A printed plastic thigh shell is screwed to a metal slider on an exoskeleton's leg, and it needs support where the two meet. The slider offers a flat 55 mm wide and only 40 mm high, with four M4 screws at ±15 mm across and ±9 mm up and down from its centre, the datum. The shell's own seat is 47 mm wide and reaches from 33 mm below the datum to 45 mm above it. The leg pulls with 105 N in normal use and 490 N in a spasm, some 80 mm inboard of the joint. The piece shows from outside and gets sweat on it. Five a year are wanted.

Without support, the plastic would bend over the slider's short upper and lower edges. A flat plate carries the shell's whole seat: 54 mm wide and 84 mm high, from 36 mm below the centre to 48 mm above. It reaches 16 mm past the slider below and 28 mm above.

It is cut by laser from 2 mm 5052 sheet, which resists sweat and adds only 2 mm between leg and tube. No bends are needed. The four holes are 4.5 mm, clearance for the M4 screws, which clamp shell, plate and slider together, so the plate needs no fastening of its own.

The corners are rounded to 9 mm because they stand free near the wearer's hand and clothes. The plate is tumbled to take off the laser's edge, then anodised teal.

CAD program (build123d, mm):

```python
"""Backing plate. y is up, z toward the leg."""

import math
from build123d import *

CLEAR = {3: 3.4, 4: 4.5, 5: 5.5}
CARRIER_R = 39
CARRIER_SCREWS = (30, 18)
CARRIER_FLAT = CARRIER_R * math.cos(math.radians(45))
BACKING_T, BACKING_Z = 2, (-36, 48)
CARRIER_HOLES = [(sy * CARRIER_SCREWS[0] / 2, sz * CARRIER_SCREWS[1] / 2) for sy in (-1, 1) for sz in (-1, 1)]

with BuildPart() as plate:
    with BuildSketch():
        with Locations((0, sum(BACKING_Z) / 2)):
            RectangleRounded(2 * CARRIER_FLAT - 1, BACKING_Z[1] - BACKING_Z[0], 9)
        with Locations(*CARRIER_HOLES):
            Circle(CLEAR[4] / 2, mode=Mode.SUBTRACT)
    extrude(amount=BACKING_T)

result = plate.part
```
